The highest camera of a 10 m mast sits on this part, at the end of a telescope's last tube. Datum: the lens's height on the tube's axis, x towards the racks.

- Tube: 15 mm square, 1 mm wall, ending at z = 100. Nothing passes through or above, and the joint need never open.
- Camera: 42 mm square, four screws on a 34 mm square. Its circuit board, 48 × 136 mm, covers the front at x = 62 from z = −33 to 103, and has two more screws at z = 90, 34 mm apart. It is 1.6 mm thick and lies on the camera's 3 mm plate.
- Lamp board: 38 mm across, at (60, 47, 60), two screws 28 mm apart.
- One 4 mm coiled lead arrives from below at (40, −44) and pulls with 2 N.
- When the telescope closes, the case comes to rest on the head below, 35 mm under the lens.
- Weight counts three times in the winch's cord. 12 a year.

Because its weight counts threefold at the winch, this head is little more than a thin box and a socket. PA12 powder printing gives 1.6 mm walls and all the brackets in one piece, with no mould to pay for.

The box is open towards the racks, and the circuit board closes it. Six bosses inside take tapping screws for camera and board. The box's flat underside, 35 mm below the lens, is what lands on the next head.

The tube enters a socket 30 mm deep with 2 mm walls and a closed 5 mm top. The socket is 0.5 mm clear on each side. Crush ribs centre the tube while epoxy fills the gap. Bonding saves screws, and nothing here has to come apart.

A short arm beside the case holds the lamp. On the other side a lug 8 mm thick has a slit, through which the coiled lead is pressed in and bonded, so its pull never reaches the wires.

The part in build123d (millimetres):

```python
"""Top head. The telescope's four heads share this code, and k = 3 picks this one; head screws, pulley and reed switch belong to the others."""

from build123d import *

UP, DOWN, LEFT, RIGHT, FRONT, BACK = (0, 0, 1), (0, 0, -1), (-1, 0, 0), (1, 0, 0), (0, -1, 0), (0, 1, 0)
HANGING = (Align.CENTER, Align.CENTER, Align.MAX)
SIGNS = (-1, 1)
PILOT = 2.3  # for 2.9 tapping screws in PA12
PCB_T = 1.6
PRINT_GAP, RIB_R = 0.5, 1  # sintered nylon stays this far off a tube on each side; crush ribs centre the tube, and gap-filling epoxy bonds it


def facing(at, way=UP):
    """A place whose z axis points that way; a screw there has its head on that side."""
    return Plane(at, z_dir=way).location


def within(frames, places):
    return [frame * place for frame in frames for place in places]


MAGNET_H = 3
CASE_BACK, CASE_FRONT, CASE_W, CASE_LOW, CASE_TOP, CASE_WALL = 27, 62, 52, -35, 105, 1.6
CASE_LEAD_X = 39
CASE_LEAD_Z = 60
CASE_LEAD_D = 8
LAMP_LEAD_D = 5
CAMERA_T = 3
CAMERA_PITCH = 34
BOARD_X = CASE_FRONT - PCB_T
BOARD_SCREW_Z = 90
CAMERA_SCREWS = [facing((CASE_FRONT, i * CAMERA_PITCH / 2, j * CAMERA_PITCH / 2), RIGHT) for i in SIGNS for j in SIGNS]
BOARD_SCREWS = [facing((CASE_FRONT, i * CAMERA_PITCH / 2, BOARD_SCREW_Z), RIGHT) for i in SIGNS]
LAMP_D = 38
LAMP_X = 32
LAMP_PITCH = 28
HEAD_LAMP = Pos(60 - LAMP_X, 47, 60)
HEAD_LAMP_LEAD = (45, 28)
LAMP_SCREWS = [facing((LAMP_X + PCB_T, i * LAMP_PITCH / 2, 0), RIGHT) for i in SIGNS]
SECTIONS = [(40, 2), (30, 1), (22, 1), (15, 1)]  # square tube: side, wall
HEAD_CAP = 5
HEAD_SLEEVE = 30
HEAD_GUIDE = 15
HEAD_WALL = 2
SLIDE_PLAY = 0.6
SECTION_TOP = CASE_TOP - HEAD_CAP
CORD_WAY = 4
CORD_SIDES = (180, 90, 270)
CORD_EYE = 2
HEAD_SCREW_L, HEAD_SCREW_IN, KEEPER_GAP, KEEPER_T = 13, 10, 0.4, 2
COIL_CORD = 4
COIL_X, COIL_Y, COIL_LUG_Z, COIL_LUG_T, COIL_LEAD_Z = (0, 20, 40), -44, 14, 8, 0  # each coil has a lane of its own
HEAD_SEATS = [(COIL_X[2], COIL_X[0]), COIL_X[:2], COIL_X[1:], COIL_X[2:]]  # in each head's lug: for the lead that comes, and for the one that goes on
HOME_AT, HOME_D, HOME_L = (56, -31), 6, 20  # a reed switch in the base head finds the next head's magnet when the telescope is in
PULLEY_R, PULLEY_Z, PULLEY_W, PULLEY_PIN, PULLEY_PIN_L = 7, CASE_TOP + 9, 6, 3, 16
CORD_R = [(SECTIONS[k][0] - 2 * SECTIONS[k][1] + SECTIONS[k + 1][0]) / 4 for k in range(3)]  # the middle of the gap between two sections
PULLEY = [(2 * PULLEY_R + 1, -PULLEY_W / 2, PULLEY_W / 2)]
PULLEY_BORE = PULLEY_PIN + 0.1


def drill(places, d, depth, start=0):
    """Holes into the work at each place, beginning so far below it."""
    with Locations(*within(places, [Pos(0, 0, -start)])):
        Cylinder(d / 2, depth, align=HANGING, mode=Mode.SUBTRACT)


def boss(places, d, depth, start=0):
    with Locations(*within(places, [Pos(0, 0, -start)])):
        Cylinder(d / 2, depth, align=HANGING)


def block(xs, ys, zs, mode=Mode.ADD):
    with Locations(tuple(sum(span) / 2 for span in (xs, ys, zs))):
        Box(*(abs(b - a) for a, b in (xs, ys, zs)), mode=mode)


def about(width, middle=0):
    return middle - width / 2, middle + width / 2


def square_socket(side, low):
    """The section of a printed socket for a square tube, with two crush ribs on each side."""
    with BuildSketch(Plane.XY.offset(low)) as socket:
        Rectangle(side + 2 * PRINT_GAP, side + 2 * PRINT_GAP)
        with PolarLocations(side / 2 + RIB_R, 4):
            with GridLocations(0, 0.7 * side, 1, 2):
                Circle(RIB_R, mode=Mode.SUBTRACT)
    return socket.sketch


def camera_housing():
    """An open box on +x, with four bosses for camera and board and two for the board's top."""
    with BuildPart() as case:
        block((CASE_BACK, CASE_FRONT), about(CASE_W), (CASE_LOW, CASE_TOP))
        fillet(case.edges().filter_by(Axis.X), 3)
        block((CASE_BACK + CASE_WALL, CASE_FRONT), about(CASE_W - 2 * CASE_WALL), (CASE_LOW + CASE_WALL, CASE_TOP - CASE_WALL), Mode.SUBTRACT)
        boss(CAMERA_SCREWS, 6, BOARD_X - CAMERA_T - CASE_BACK - 1, PCB_T + CAMERA_T)
        boss(BOARD_SCREWS, 6, BOARD_X - CASE_BACK - 1, PCB_T)
        drill(CAMERA_SCREWS + BOARD_SCREWS, PILOT, 16)
        drill([facing((CASE_LEAD_X, -CASE_W / 2, CASE_LEAD_Z), FRONT), facing((CASE_BACK, 0, CASE_LEAD_Z), LEFT)], CASE_LEAD_D, CASE_WALL)
    return case.part


def head_screws(k, top=SECTION_TOP):
    """On the two sides that neither the camera nor the cord takes; they hold in long bosses and pin the section's wall, and their tips end short of the next section."""
    seat = SECTIONS[k + 1][0] / 2 + SLIDE_PLAY + 0.1 + HEAD_SCREW_L
    return [Rot(0, 0, side) * facing((seat, 0, top - HEAD_SCREW_IN), RIGHT) for side in CORD_SIDES if side != CORD_SIDES[k]]


def pulley_place(k):
    return Rot(0, 0, CORD_SIDES[k]) * facing((CORD_R[k] + PULLEY_R, 0, PULLEY_Z), BACK)


k = 3

side, wall = SECTIONS[k]
outer, low, keeper = side + 2 * PRINT_GAP + 2 * HEAD_WALL, SECTION_TOP - HEAD_SLEEVE, PULLEY_Z + PULLEY[0][0] / 2 + KEEPER_GAP
lamp_x, lamp_y, lamp_z = (HEAD_LAMP * Pos(LAMP_X, 0, 0)).position
with BuildPart() as cap:
    add(camera_housing())
    block(about(outer), about(outer), (low, CASE_TOP))
    block((side / 2, CASE_BACK + 1), about(min(outer, 30)), (low, CASE_TOP))
    block((lamp_x - 10, lamp_x), (CASE_W / 2 - 1, lamp_y + LAMP_D / 2 - 1), about(10, lamp_z))
    drill(within([HEAD_LAMP], LAMP_SCREWS), PILOT, 11)
    drill([facing((HEAD_LAMP_LEAD[0], CASE_W / 2, HEAD_LAMP_LEAD[1]), BACK)], LAMP_LEAD_D, CASE_WALL)
    block((min(HEAD_SEATS[k]) - 6, COIL_X[-1] + 6), (COIL_Y - 5, 1 - CASE_W / 2), (COIL_LUG_Z, COIL_LUG_Z + COIL_LUG_T))
    for x in HEAD_SEATS[k]:  # a cord is pressed in through the slit, and bonded
        drill([Pos(x, COIL_Y, COIL_LUG_Z + COIL_LUG_T)], COIL_CORD + 0.1, COIL_LUG_T)
        block(about(COIL_CORD - 1, x), (COIL_Y - 5, COIL_Y), (COIL_LUG_Z, COIL_LUG_Z + COIL_LUG_T), Mode.SUBTRACT)
    if k < 3:
        drill([facing((CASE_LEAD_X - 4, -CASE_W / 2, COIL_LEAD_Z), FRONT)], CASE_LEAD_D, CASE_WALL)
    if k < 2:
        lug = (CASE_TOP - HOME_L, CASE_TOP) if k == 0 else (CASE_LOW, CASE_LOW + MAGNET_H + 5)
        block(about(10, HOME_AT[0]), (HOME_AT[1] - 5, 1 - CASE_W / 2), lug)
        drill([facing((*HOME_AT, lug[0]), DOWN)], HOME_D + 0.1, (HOME_L, MAGNET_H)[k])
        eye = CORD_R[k + 1] + 2 * PULLEY_R
        with Locations(Rot(0, 0, CORD_SIDES[k + 1])):
            block((side / 2, eye + 4), about(8), (SECTION_TOP, CASE_TOP))
        drill([Rot(0, 0, CORD_SIDES[k + 1]) * Pos(eye, 0, CASE_TOP)], CORD_EYE, HEAD_CAP)
    if k < 3:
        cheeks = (CORD_R[k] + 1, CORD_R[k] + PULLEY_R + 5)
        with Locations(Rot(0, 0, CORD_SIDES[k])):
            for j in SIGNS:
                block(cheeks, (j * (PULLEY_W + 0.6) / 2, j * PULLEY_PIN_L / 2), (SECTION_TOP - 10, keeper))
            block(cheeks, about(PULLEY_PIN_L), (keeper, keeper + KEEPER_T))  # keeps a slack cord in the pulley's groove
        drill([pulley_place(k) * Pos(0, 0, PULLEY_PIN_L / 2)], PULLEY_BORE, PULLEY_PIN_L)
        boss(head_screws(k), 7, HEAD_SCREW_L - 2)
    extrude(square_socket(side, low - 1), HEAD_SLEEVE + 1, mode=Mode.SUBTRACT)
    if k < 3:
        block(*[about(side - 2 * wall - 2 * PRINT_GAP)] * 2, (SECTION_TOP - HEAD_GUIDE, SECTION_TOP))
        block(*[about(SECTIONS[k + 1][0] + SLIDE_PLAY)] * 2, (low, CASE_TOP), Mode.SUBTRACT)
        with Locations(Rot(0, 0, CORD_SIDES[k])):
            block((0, side / 2 - wall), about(CORD_WAY), (low, CASE_TOP), Mode.SUBTRACT)
        drill(head_screws(k), PILOT, HEAD_SCREW_L + 1)

result = cap.part
```
